The wires of a spindle's motor and its four clamping sensors end in this box, on top of the release cylinder. Positions count from the spindle axis, heights from its nose face.

It stands on a round lid, 165 across, top at 442, with M4 threads at (47, ±18) and (71, ±16). The motor's leads rise at (65, 0) through a grommet for a 14 mm hole. Four sensor cables arrive from the axis side through two M12 x 1.5 glands, at y = -54 and -33.5, height 456.

A cover with the connectors lies at 472, on M4 screws at x = 41 and 93, y = ±69. The wires need slack inside, so that it lifts 45 mm for soldering. Both joints get 1.5 mm foam.

Three earth leads end here, each on its own M5 screw, and the box itself must be earthed through the lid.

A bellows reaches out to x = 31, and water hoses start at x = 100. IP55, 300 a year.

At 300 a year a casting tool hardly pays, so I mill the box from a 6061-T6 block, 64 x 150 x 30. It spans x = 35 to 99, which leaves 4 mm to the bellows and 1 mm to the hoses. Inside corners have a 6 mm radius, so a 12 mm cutter reaches the floor 27 down.

Side walls are 5 thick and give the glands three turns of thread. The end walls are 10, because the cover's M4 screws go down into them.

The floor is only 3 thick, and 2 over the lower foam seat, and can't hold a blind M5 thread. The earth screws therefore get a ledge at one end, 14 wide and 13 above the floor.

Both foam seats are 1 deep: the metal faces meet, and the foam is squeezed by a third. The lower seat is 40 x 50 and stays within the round lid, though the box overhangs it.

The floor screws pass through this lower seat. With only foam beneath, their heads would press on 2 mm of floor. An M4 screw at its usual 3 N m pulls nearly 4 kN; that would put over 400 MPa into the floor, and 6061-T6 yields at about 275, so the floor would dish and the screws go slack. The seat therefore keeps a pad of full height, 8 across, round each of the four screw holes. The pull goes straight down into the lid, with a little over 200 MPa under the head. Outside the pads 3 mm of foam remains, and a 2.5 mm cutter passes there. I ask the foam's designer for 8 mm holes to match, or the pads would pinch the foam and not reach the lid.

The box is painted, except on the ledge, round the floor screws and underneath, where the earth current passes.

The model, in build123d:

```python
"""Terminal box."""

from build123d import *

UP, DOWN = (0, 0, 1), (0, 0, -1)
COARSE = {2: 0.4, 3: 0.5, 4: 0.7, 5: 0.8, 6: 1, 8: 1.25, 10: 1.5}


class Holes:
    """Like holes: their mouths and their way in. With a pitch they are tapped; sink is a counterbore (d, depth)."""
    def __init__(self, what, at, way, d, depth, pitch=0, sink=(), through=False, reamed=False, flat=False):
        self.what, self.at, self.way, self.d, self.depth = what, at, way, d, depth
        self.pitch, self.sink, self.through, self.reamed, self.flat = pitch, sink, through, reamed, flat


def lifted(places, z):
    return [(p[0], p[1], z) for p in places]


def tapped(what, at, way, d, depth, **more):
    return Holes(what, at, way, d, depth, COARSE[d], **more)


LID_TOP = 442
LEAD_X = 65
GROMMET_D = 14
BOX_X = 67
BOX = (64, 150)
BOX_R = 5
BOX_TOP = 472
BOX_WALL = 5
BOX_FLOOR = 445
BOX_END = 10
BOX_RIM = 1.5
GASKET_Z = 471
BOX_CORNERS = [(BOX_X + i * 26, j * 69) for i in (-1, 1) for j in (-1, 1)]
FLOOR_GASKET = (40, 50)
FLOOR_GASKET_X = 58.5
FLOOR_PAD_D = 8  # carries a floor screw's pull through the foam to the lid
LEDGE_W = 14
LEDGE_Z = 458
EARTH_AT = [(x, 58, LEDGE_Z) for x in (48, 60, 72)]  # a screw on the bare ledge for each earth lead: box lid, stator, connector
GLAND_Z = 456
GLANDS = [(BOX_X - BOX[0] / 2, y, GLAND_Z) for y in (-54, -33.5)]
BOX_SCREWS = [(x, s * y, BOX_FLOOR) for x, y in ((47, 18), (71, 16)) for s in (-1, 1)]
BOX_HOLES = [
    tapped("lid screws", lifted(BOX_CORNERS, GASKET_Z), DOWN, 4, 10),
    Holes("floor screws", BOX_SCREWS, DOWN, 4.5, BOX_FLOOR - LID_TOP, through=True),
    Holes("grommet of the motor leads", [(LEAD_X, 0, BOX_FLOOR)], DOWN, GROMMET_D, BOX_FLOOR - LID_TOP, through=True),
    tapped("earth terminals", EARTH_AT, DOWN, 5, 10.5),
    Holes("glands", GLANDS, (1, 0, 0), 12, BOX_WALL, 1.5, through=True)]


def drill(table):
    """Cuts a table of holes into the part that is being built; a blind thread has three pitches of core hole under it."""
    for h in table:
        sizes = [(h.d, h.depth)] + [h.sink] * bool(h.sink)
        if h.pitch and not h.through:
            sizes.append((h.d - h.pitch, h.depth + 3 * h.pitch))
        with Locations(*[Plane(p, z_dir=h.way) for p in h.at]):
            for d, depth in sizes:
                Cylinder(d / 2, depth, align=(Align.CENTER, Align.CENTER, Align.MIN), mode=Mode.SUBTRACT)


def prism(sketch, low, high, mode=Mode.ADD, taper=0):
    extrude(Pos(0, 0, low) * sketch, high - low, dir=UP, taper=taper, mode=mode)


def rounded(width, length, r, at=(0, 0)):
    with BuildSketch() as outline:
        with Locations(at[:2]):
            RectangleRounded(width, length, r)
    return outline.sketch


def box_outline():
    return rounded(*BOX, BOX_R, (BOX_X, 0))


def gasket_seat():
    return rounded(BOX[0] - 2 * BOX_RIM, BOX[1] - 2 * BOX_RIM, 6, (BOX_X, 0))


def box_room(ledge=0):
    return rounded(BOX[0] - 2 * BOX_WALL, BOX[1] - 2 * BOX_END - ledge, 6, (BOX_X, -ledge / 2))


def floor_seat():
    """Leaves a pad standing round each floor screw."""
    with BuildSketch() as seat:
        with Locations((FLOOR_GASKET_X, 0)):
            RectangleRounded(*FLOOR_GASKET, 8)
        with Locations(*[p[:2] for p in BOX_SCREWS]):
            Circle(FLOOR_PAD_D / 2, mode=Mode.SUBTRACT)
    return seat.sketch


with BuildPart() as box:
    prism(box_outline(), LID_TOP, BOX_TOP)
    prism(box_room(), LEDGE_Z, BOX_TOP, Mode.SUBTRACT)
    prism(box_room(LEDGE_W), BOX_FLOOR, LEDGE_Z, Mode.SUBTRACT)
    prism(floor_seat(), LID_TOP, LID_TOP + BOX_TOP - GASKET_Z, Mode.SUBTRACT)
    prism(gasket_seat(), GASKET_Z, BOX_TOP, Mode.SUBTRACT)
    drill(BOX_HOLES)

result = box.part
```
